- Front half of a toy spaceman's rigid left leg, which swings at the hip and is posed by hand.
- Datum: hip axis at the pelvis's side face. The axis runs sideways; the floor is 87 mm below.
- Pelvis: 9.25 mm hole in a 2.3 mm wall, with a 45 degree countersink to 9.85 mm. A 7 x 2 O-ring gives friction in a 10.1 mm seat, 5.45 mm in. A boss blocks the way 8.4 mm in.
- The belt's underside is 9.6 mm above the axis. From 6 mm above the axis the pelvis's side face slopes outward, and it meets the belt 2.4 mm further out. The leg must swing at least 75 degrees forward.
- The rear half joins in the vertical plane through the axis.
- Loads on the whole leg: 20 N sideways at the sole, 90 N pull, 1 m falls. Half falls on this piece.
- The figure stands on its two feet.
- 100,000 needed a year.

The sideways push decides the hip: 20 N × 87 mm = 1.74 N m. The two halves together form a 9 mm peg, which sees 25 MPa, tolerable for ABS at about 40. A cone eases its root. The peg stands on a face 2.4 mm thick that runs 16 mm down the thigh, and two 1.1 mm webs tie it to the far wall. An 11.2 mm flange holds it behind the pelvis's wall. A 2.4 mm core reduces sink.

The thigh's top is round about the axis at 9.3 mm, so it turns 0.3 mm under the belt.

The rest is a 1.2 mm shell, injection moulded. Knee and ankle discs are moulded on, and the sole reaches 36 mm forward for standing. A slide forms its flat underside. Two bosses take screws from behind, and a 2 mm pin and a lip locate the rear half.

CAD program (CadQuery, mm):

```python
"""Left leg front. x = 0 is the figure's middle, y = 0 the parting plane with the front toward -y, and z = 0 the floor.
The hip datum lies at x = 10.8, y = 0, z = 87."""

import math
import cadquery as cq

FRONT, REAR = -1, 1
ARC = "arc"
WALL = 1.2
DRAFT, RIB_DRAFT = 1.0, 0.6  # degrees
EDGE = 0.5  # radius on the edges of the armour
HIP_X, HIP_Z = 10.8, 87
JOINT_GAP = 0.3
BELT_Z = 96.6
LEG_X, LEG_LEAN = 25.5, 0.072
THIGH_R, THIGH_END, THIGH_CHAMFER, KNEE_CHAMFER = 9.3, 46, 3.1, 6
THIGH_FACES = [(HIP_X + JOINT_GAP, -0.006), (14.1, 0.012), (25.1, 0.095), (28.2, 0.09)]  # x at the hip, and its rise for each mm down
THIGH_DEPTHS = (11.1, 11.8)
THIGH_PLATE = [(24, 92.6), (29.9, 91.3), (32.4, 73), (30.2, 70.4), (24, 70.4)]
KNEE_Z, KNEE_R, KNEE_HALF = 63, 6.7, 13
ANKLE_Z, ANKLE_R, ANKLE_HALF = 13, 6.8, 19
KNEE_PLATE = ([(4.2, 69.4), (6.5, 65), (6.8, 53), (5, 50.6)], [(12, 69.3), (13.3, 68.2), (15.5, 54.8), (12.6, 51)], [((3.8, 13.3, 68.2), (4.3, 15.5, 54.8), (6.8, 12, 54))])
INSTEP_TOP = (7.6, 0.095, [(0, 27.6), (18.2, 27), (23.7, 18.7, ARC), (30.4, 11.6), (32.2, 7), (32.2, -2), (0, -2)])  # half width at the parting plane, its fall for each mm of depth, profile
INSTEP_BASE = (12.6, 0.15, [(0, 25.6), (14.4, 25), (21.6, 14.2, ARC), (31.9, 7.3), (32.2, 5), (32.2, -2), (0, -2)])
LEG_ARMOUR = {
    "shin guard": ([(11, 56), (13.3, 35.6)], [(6, 56), (14.5, 48.3), (15.5, 42), (0, 35.6)], [((4.8, 14.5, 48.3), (5.1, 15.5, 42), (12.8, 9, 39))]),
    "side flap": ([(11.6, 56.3), (14.6, 32)], [(3.8, 56.3), (6.4, 52.5), (7.4, 38.6), (3.6, 32)], []),
    "shin": ([(10.1, 46), (10.6, 26), (9, 12)], [(12.3, 46), (17, 26), (17, 12)], [((5.5, 13.2, 42), (5.9, 16.7, 27.3), (10.2, 9.4, 42))]),
    "ankle": ([(11.7, 44), (14, 8)], [(7, 44), (9.6, 22), (9.6, 8)], [((10.2, 7.3, 41.5), (11, 9.6, 22), (11.8, 5, 41.5))]),
    "foot": ([(12.6, 18.6), (15.8, 12.4), (16.2, -2)], [(7.5, 18.2), (32.6, 7.4), (35.3, 3), (35.3, -2)],
             [((7.4, 32.6, 7.4), (10.3, 35.3, 3), (12, 7.5, 18.2)), ((10.3, 35.3, 3), (15.8, 6, 11), (10.5, 35.3, -2))]),
    "sole": ([(16.9, 8.6), (17.4, -2)], [(4.5, 8.5), (35.9, 2.5), (36.1, -2)], [((10.9, 36, 0), (17.3, 4.5, 0), (10.8, 35.9, 2.5))]),
}  # outline, then profile and facets
LIP, LIP_HEIGHT = 0.5, 0.8
RIB, RIB_DROP = 1, 2  # thickness, and how far a tie rib stays below the rim
PILOT_D, BOSS_D = 1.8, 4.6  # for a 2.3 tapping screw
PIN_D, PIN_LENGTH = 2, 3
LEG_SCREWS, LEG_PIN = [(20.4, 76.5), (23.3, 31)], (21.9, 50)
HIP_PEG = ((HIP_X, HIP_Z), (-1, 0), 9, 11.2, 2.5, 4.2)  # at, way, d, flange_d, flange_at, groove_at; 20 N sideways at the foot bends it with 25 MPa
RING_D = 7
GROOVE = 2.5
KEEPER_D = 8.6
KEEPER = 1.2
LIMB_FACE = 2.4
LIMB_FACE_D = 17
THIGH_FACE_END = 71  # the thigh's thick wall runs down past the place where it meets the belt
WEB = 1.1
HIP_CORE_D = 2.4
HIP_BLEND = 0.6
THIGH_WEB_Z = 3.3


def both_sides(half):
    """A symmetric outline from its half at x >= 0, given from the top down."""
    return [*half, *((-p[0], *p[1:]) for p in reversed(half) if p[0])]


def box_outline(x0, x1, z0, z1):
    return [(x0, z0), (x1, z0), (x1, z1), (x0, z1)]


def grown(outline, grow):
    """An outline with its sides moved outward."""
    flat = [cq.Vector(p[0], p[1]) for p in outline]
    turn = math.copysign(1, sum(a.cross(b).z for a, b in zip(flat, flat[1:] + flat[:1])))
    points = []
    for p, before, here, after in zip(outline, flat[-1:] + flat[:-1], flat, flat[1:] + flat[:1]):
        m, n = (way.normalized().cross(cq.Vector(0, 0, turn)) for way in (here - before, after - here))
        moved = here + (m + n) * (grow / max(1 + m.dot(n), 0.3))
        points.append((moved.x, moved.y, *p[2:]))
    return points


def drawn(outline, plane):
    """A closed outline on a plane; a point marked ARC is the middle of an arc."""
    path = cq.Workplane(plane).moveTo(*outline[0][:2])
    for before, here, after in zip(outline, outline[1:], outline[2:] + outline[:1]):
        if ARC in here:
            path = path.threePointArc(here[:2], after[:2])
        elif ARC not in before:
            path = path.lineTo(*here[:2])
    return path.close()


def prism(outline, start=-1.0, stop=22.0, grow=0.0, draft=DRAFT, true_at=0.0):
    """An outline drawn out from depth start to stop. It narrows with depth; a negative draft widens it, for a pocket."""
    slope = math.tan(math.radians(draft))
    near, far = ([(x, FRONT * depth, z) for x, z in grown(outline, grow - (depth - true_at) * slope)] for depth in (start, stop))
    walls = [[near[k - 1], near[k], far[k], far[k - 1]] for k in range(len(outline))]
    faces = [cq.Face.makeFromWires(cq.Wire.makePolygon([cq.Vector(*p) for p in points], close=True)) for points in (near, far, *walls)]
    return cq.Workplane(obj=cq.Solid.makeSolid(cq.Shell.makeShell(faces)))


def post(x, z, d, start, stop, draft):
    """A round boss, d across at depth start, that widens with depth."""
    length = stop - start
    return cq.Workplane(obj=cq.Solid.makeCone(d / 2, d / 2 + length * math.tan(math.radians(draft)), length,
                                              cq.Vector(x, FRONT * start, z), cq.Vector(0, FRONT, 0)))


def trimmed(solid, at, normal):
    """A solid without the part that lies beyond a plane."""
    return solid.cut(cq.Workplane(cq.Plane(at, None, normal)).rect(400, 400).extrude(200))


def half(solid):
    return trimmed(solid, (0, 0, 0), (0, -FRONT, 0))


def block(outline, profile, inset=0.0, facets=(), edge=EDGE):
    """A faceted plate of armour: a drafted outline, cut to a side profile of (depth, z) points and by facets through three (x, depth, z) points, its edges rounded."""
    edge = 0 if inset else edge
    inside = cq.Vector(sum(p[0] for p in outline) / len(outline), 0, sum(p[1] for p in outline) / len(outline))
    solid = prism(outline, -2, max(p[0] for p in profile) + 1, -inset - edge)
    for corners in [*(((0, *a), (1, *a), (0, *b)) for a, b in zip(profile, profile[1:])), *facets]:
        a, b, c = (cq.Vector(x, FRONT * d, z) for x, d, z in corners)
        normal = (b - a).cross(c - a).normalized()
        normal = normal * math.copysign(1, normal.dot(a - inside))
        solid = trimmed(solid, a - normal * (inset + edge), normal)
    if edge:
        shells = solid.solids().val().shell([], edge, kind="arc").Shells()
        solid = cq.Workplane(obj=cq.Solid.makeSolid(max(shells, key=lambda s: s.Area())))
    return half(solid)


def barrel(profile, at, way):
    """Half of a turned form: (along, radius) points about an axis that lies in the parting plane."""
    frame = cq.Plane((at[0], 0, at[1]), (way[0], 0, way[1]), (0, FRONT, 0))
    return drawn(profile, frame).revolve(180, (0, 0), (1, 0))


def turned(profile, x, z, side):
    """A whole turned form from (radius, height) points, its height toward side."""
    return drawn(profile, cq.Plane((x, 0, z), (1, 0, 0), (0, 0, side))).revolve(360, (0, 0), (0, 1))


def disc(at, way, radius, length, inset=0.0):
    """A false pivot: a short barrel with a rounded rim and a domed face."""
    r, top = radius - inset, length - inset
    rim = [(top - 0.7, r)] if inset else [(top - 1.3, r), (top - 0.85, r - 0.18, ARC), (top - 0.62, r - 0.62)]
    return barrel([(-2.2, 0), (-2, r), *rim, (top - 0.17, r / 2, ARC), (top, 0)], at, way)


def peg(joint):
    """Half of a joint's peg: journal, the flange that keeps it in the torso, the ring's groove and the bead."""
    at, way, d, flange_d, flange_at, groove_at = joint
    bead = groove_at + GROOVE
    end = bead + KEEPER
    return barrel([(-1.4, 0), (-1.2, d / 2), (flange_at, d / 2), (flange_at + 0.07, flange_d / 2), (groove_at - 0.12, flange_d / 2), (groove_at, RING_D / 2), (bead, RING_D / 2),
                   (bead + 0.05, KEEPER_D / 2), (end - 0.6, KEEPER_D / 2), (end - 0.1, KEEPER_D / 2 - 0.6), (end, 0)], at, way)


def peg_core(joint, core_d):
    """The hollow of a peg, a narrow one that ends inside the flange."""
    at, way, *_, groove_at = joint
    end = groove_at - WALL
    return barrel([(-4.1, 0), (-4, core_d / 2), (end - 0.1, core_d / 2), (end, 0)], at, way)


def root_cone(joint):
    """The blend between a peg and its limb."""
    at, way, d, *_ = joint
    r, out = d / 2, JOINT_GAP + 0.3
    return barrel([(-out - 0.1, 0), (-out, r + HIP_BLEND + 0.3), (HIP_BLEND - JOINT_GAP + 0.3, r - 0.3), (HIP_BLEND - JOINT_GAP + 0.4, 0)], at, way)


def rib(x0, x1, z0, z1, start=0.0):
    return prism(box_outline(x0, x1, z0, z1), start or -1, draft=-RIB_DRAFT, true_at=start)


def core_pin(d, x, z):
    """A drafted hole down a boss, with a lead-in."""
    r, deep = d / 2, 24
    return turned([(0, -2), (r + 0.35, -2), (r + 0.35, 0), (r, 0.4), (r - deep * math.tan(math.radians(RIB_DRAFT)), deep), (0, deep)], x, z, FRONT)


def screw_boss(x, z, reach):
    """The boss with its pilot hole; a rib ties it to the walls, reach to either side."""
    boss = post(x, z, BOSS_D, -1, 22, RIB_DRAFT)
    boss = boss.union(rib(x - reach[0], x + reach[1], z - RIB / 2, z + RIB / 2, RIB_DROP))
    return boss.cut(core_pin(PILOT_D, x, z))


def pin_boss(x, z):
    """The post that carries a locating pin."""
    return post(x, z, PIN_D + 0.6, -1, 22, RIB_DRAFT)


def pin(x, z):
    r = PIN_D / 2
    return turned([(0, -0.5), (r, -0.5), (r - 0.05, PIN_LENGTH - 0.5), (r - 0.4, PIN_LENGTH), (0, PIN_LENGTH)], x, z, REAR)


def widened(rim, by):
    """An outline that is moved outward."""
    edges = rim.offset2D(by, "arc")[0].Edges()
    return cq.Wire.assembleEdges([cq.Edge.makeSpline(e.positions([k / 16 for k in range(17)])) if e.geomType() == "OFFSET" else e for e in edges])


def seam(room, gaps):
    """The lip along the rim of the shell; it is broken at the gaps, (x, z, diameter)."""
    edges = [e for f in room.faces(">Y").vals() for e in f.Edges()]
    rim = cq.Wire.assembleEdges([e for e in edges if sum(e.isSame(other) for other in edges) == 1])
    lip = cq.Workplane(obj=cq.Solid.extrudeLinear(widened(rim, LIP), [rim], cq.Vector(0, LIP_HEIGHT, 0)))
    for x, z, d in gaps:
        lip = lip.cut(cq.Workplane(obj=cq.Solid.makeCylinder(d / 2, 3, cq.Vector(x, -1, z), cq.Vector(0, 1, 0))))
    return lip


def on_leg(wide, z):
    return LEG_X - LEG_LEAN * z + wide


def armour(widths, profile, facets, inset=0.0):
    outline = [(on_leg(wide, z), z) for wide, z in both_sides(widths)]
    planes = [[(on_leg(way * wide, z), depth, z) for wide, depth, z in facet] for facet in facets for way in (-1, 1)]
    return block(outline, profile, inset, planes)


def thigh(inset=0.0):
    """Round about the hip at the top, with a wide chamfer down both edges."""
    wires = []
    for (x, lean), chamfer, way in zip(THIGH_FACES, (THIGH_CHAMFER, 0, 0, THIGH_CHAMFER), (1, 1, -1, -1)):
        less = inset + chamfer - (0.6 * inset if chamfer else 0)
        x += way * inset * (1 if chamfer else 0.4)
        profile = [((THIGH_R - less) * math.sin(a), HIP_Z + (THIGH_R - less) * math.cos(a)) for a in map(math.radians, (1, 42, 83))]
        profile[0] = (0, profile[0][1])
        more = KNEE_CHAMFER - chamfer if chamfer else 0
        profile += [(THIGH_DEPTHS[0] - less - more / 4, 68), (THIGH_DEPTHS[1] - less - more, THIGH_END + inset), (0, THIGH_END + inset - 1)]
        p = [cq.Vector(x + lean * (HIP_Z - z) + way * depth * math.tan(math.radians(DRAFT)), FRONT * depth, z) for depth, z in profile]
        wires.append(cq.Wire.assembleEdges([cq.Edge.makeThreePointArc(*p[:3]), cq.Edge.makeThreePointArc(*p[2:5]), cq.Edge.makeLine(p[4], p[5]), cq.Edge.makeLine(p[5], p[0])]))
    solid = cq.Solid.makeLoft(wires, True)
    if not inset:
        solid = solid.fillet(1.2, [e for e in solid.Edges() if e.Center().z > THIGH_END + 2 and e.BoundingBox().ylen > 0.1])
    return cq.Workplane(obj=solid)


def instep(inset=0.0):
    """The hollow ramp from shin to toe, with a twisted facet down each side."""
    wires = []
    for way, (wide, fall, profile) in zip((-1, -1, 1, 1), (INSTEP_BASE, INSTEP_TOP, INSTEP_TOP, INSTEP_BASE)):
        flat = drawn(grown([(-2 if p[0] == 0 else p[0], *p[1:]) for p in profile], -inset), "XZ").val()
        wide -= inset * (1 if profile is INSTEP_BASE[2] else 0.4)
        shear = cq.Matrix([[-way * fall, 1, -LEG_LEAN, LEG_X + way * wide], [FRONT, 0, 0, 0], [0, 0, 1, 0], [0, 0, 0, 1]])
        wires.append(flat.transformGeometry(shear))
    return half(cq.Workplane(obj=cq.Solid.makeLoft(wires, True)))


def leg_forms(inset=0.0):
    """The solids of a leg in one; with an inset, the rooms inside them."""
    forms = [thigh(inset), block(THIGH_PLATE, [(3, 92.6), (5.4, 89.5), (5.4, 73.5), (3.4, 70.4)], inset, [((28.6, 5.4, 89.5), (30.7, 5.4, 74), (30.1, 3.6, 89.5))])]
    for name, (widths, profile, facets) in LEG_ARMOUR.items():
        if name != "sole" or not inset:  # the welt of the sole is solid
            forms.append(armour(widths, profile, facets, inset))
    forms += [armour(*KNEE_PLATE, inset), instep(inset)]
    for way in (-1, 1):
        forms.append(disc((on_leg(way * (KNEE_HALF - 4), KNEE_Z), KNEE_Z + way * 0.4), (way, way * LEG_LEAN / 2), KNEE_R, 4, inset))
        forms.append(disc((on_leg(way * (ANKLE_HALF - 7), 0), ANKLE_Z), (way, 0), ANKLE_R, 7, inset))
    return cq.Workplane().newObject([form.solids().val() for form in forms]).combine()


def leg_skin():
    return trimmed(leg_forms(), (0, 0, 0), (0, 0, -1))


def leg_room():
    return trimmed(leg_forms(WALL), (0, 0, WALL), (0, FRONT * math.tan(math.radians(DRAFT * 0.7)), -1))


def make_left_leg_front():
    room = leg_room()
    lip = seam(room, [(HIP_X, z, LIMB_FACE_D + 1) for z in (HIP_Z, THIGH_FACE_END + LIMB_FACE_D / 2)])
    outside = leg_skin().union(peg(HIP_PEG)).union(root_cone(HIP_PEG))
    inside = room.cut(rib(HIP_X, HIP_X + JOINT_GAP + LIMB_FACE, THIGH_FACE_END, BELT_Z))
    for z in (HIP_Z - THIGH_WEB_Z, HIP_Z + THIGH_WEB_Z):
        inside = inside.cut(rib(HIP_X, on_leg(KNEE_HALF, HIP_Z), z - WEB / 2, z + WEB / 2))  # they tie the peg to the far wall
    inside = inside.union(peg_core(HIP_PEG, HIP_CORE_D))
    for x, z in LEG_SCREWS:
        inside = inside.cut(screw_boss(x, z, (18, 18)))
    inside = inside.cut(pin_boss(*LEG_PIN))
    return outside.cut(inside).union(lip).union(pin(*LEG_PIN))


result = make_left_leg_front()
```
